This is the fixed core of a small outrunner motor on a quadcopter's arm, carrying the stator outside and the rotor's bearings inside. Measured up from the arm's face on the motor's axis, a stator with an 11 mm bore sits from 5.2 to 12.2 mm, its windings overhanging 1 mm at each end; two 4 × 9 × 4 mm bearings have their outer faces at 0 and 12.2 mm, and four M3 screws on a 16 mm circle stand 3 mm out of the arm. The rotor lifts the lower bearing's inner ring with 17 N, the stator reacts 0.19 N m, crashes are frequent, and 8,000 are needed a year.

Between a 9 mm bearing and an 11 mm stator bore there is only about 1 mm of wall, and it has to hold both true to one axis. That calls for 7075-T6 aluminium, turned, with the flange's outline and screw holes milled afterwards.

The tube is 10.97 mm outside, which leaves a glue film in the stator. A 12.4 mm shoulder at 5.2 mm sets the stator's height. Each bearing seat is 8.99 mm across and 4 mm deep, a light press that does not pinch the balls. An 8 mm bore between the seats leaves a shoulder for each bearing. The rotor's lift pushes the lower bearing against its own shoulder, so the press fit does not carry it.

The flange is 3 mm thick, the full reach of the screws, and leaves 1.2 mm under the windings. It is cut back to four rounded lobes round the screws, which saves weight.

The part in FreeCAD (millimetres):

```python
"""Motor base."""

import math
import FreeCAD as App
import Part
from FreeCAD import Vector

SIDES = (1, -1)
MOTOR_PCD = 16
STATOR_H = 7
STATOR_Z = 5.2
STATOR_BORE = 11
STATOR_TOP = STATOR_Z + STATOR_H
FLANGE_T, FLANGE_LOBE, FLANGE_WAIST, SHOULDER_D = 3, 3, 7, 12.4
FLANGE_FILLET = 2.2
BEARING_D = 9
BEARING_W = 4
BEARING_STOP_D = 8
BEARING_PRESS = 0.01
GLUE_GAP = 0.03
LEAD_IN = 0.3


def square(pitch, y=0):
    return [(side * pitch / 2, y + end * pitch / 2) for end in SIDES for side in SIDES]


def revolved(points):
    """The round piece with the half section (r, z), revolved about z."""
    outline = [Vector(r, 0, z) for r, z in points]
    face = Part.Face(Part.makePolygon(outline + outline[:1]))
    return face.revolve(Vector(0, 0, 0), Vector(0, 0, 1), 360)


def flange_outline():
    """Four lobes around a round waist, with filleted inner corners."""
    reach = MOTOR_PCD / 2
    fillet_y = FLANGE_LOBE + FLANGE_FILLET
    fillet_x = math.sqrt((FLANGE_WAIST + FLANGE_FILLET) ** 2 - fillet_y ** 2)
    k = FLANGE_WAIST / (FLANGE_WAIST + FLANGE_FILLET)
    turn = math.atan2(fillet_y, fillet_x)
    # The middle of the fillet arc, between its ends on the waist and on the lobe
    middle = (turn + math.pi + 1.5 * math.pi) / 2
    mid_x = fillet_x + FLANGE_FILLET * math.cos(middle)
    mid_y = fillet_y + FLANGE_FILLET * math.sin(middle)

    waist = [Vector(k * fillet_x, s * k * fillet_y, 0) for s in SIDES]
    mid = [Vector(mid_x, s * mid_y, 0) for s in SIDES]
    side = [Vector(fillet_x, s * FLANGE_LOBE, 0) for s in SIDES]
    end = [Vector(reach, s * FLANGE_LOBE, 0) for s in SIDES]
    next_waist = Vector(k * fillet_y, k * fillet_x, 0)
    waist_mid = Vector(FLANGE_WAIST * math.sqrt(0.5), FLANGE_WAIST * math.sqrt(0.5), 0)

    lobe = [
        Part.Arc(waist[1], mid[1], side[1]).toShape(),
        Part.LineSegment(side[1], end[1]).toShape(),
        Part.Arc(end[1], Vector(reach + FLANGE_LOBE, 0, 0), end[0]).toShape(),
        Part.LineSegment(end[0], side[0]).toShape(),
        Part.Arc(side[0], mid[0], waist[0]).toShape(),
        Part.Arc(waist[0], waist_mid, next_waist).toShape(),
    ]
    return Part.Wire([edge.rotated(Vector(0, 0, 0), Vector(0, 0, 1), angle)
                      for angle in (45, 135, 225, 315) for edge in lobe])


MOTOR_HOLES = square(MOTOR_PCD * math.sqrt(0.5))

tube, seat, stop, c = (STATOR_BORE - GLUE_GAP) / 2, (BEARING_D - BEARING_PRESS) / 2, BEARING_STOP_D / 2, LEAD_IN

flange = Part.Face(flange_outline()).extrude(Vector(0, 0, FLANGE_T))
body = revolved([(0, 0), (SHOULDER_D / 2, 0), (SHOULDER_D / 2, STATOR_Z), (tube, STATOR_Z), (tube, STATOR_TOP - c), (tube - c, STATOR_TOP), (0, STATOR_TOP)])
bore = revolved([(0, 0), (seat + c, 0), (seat, c), (seat, BEARING_W), (stop, BEARING_W), (stop, STATOR_TOP - BEARING_W), (seat, STATOR_TOP - BEARING_W),
                 (seat, STATOR_TOP - c), (seat + c, STATOR_TOP), (0, STATOR_TOP)])
holes = [Part.makeCylinder(3 / 2, FLANGE_T + 2, Vector(x, y, -1)) for x, y in MOTOR_HOLES]

base = flange.fuse(body).removeSplitter()
base = base.cut(bore)
for hole in holes:
    base = base.cut(hole)

result = base.removeSplitter()
Part.show(result)
```
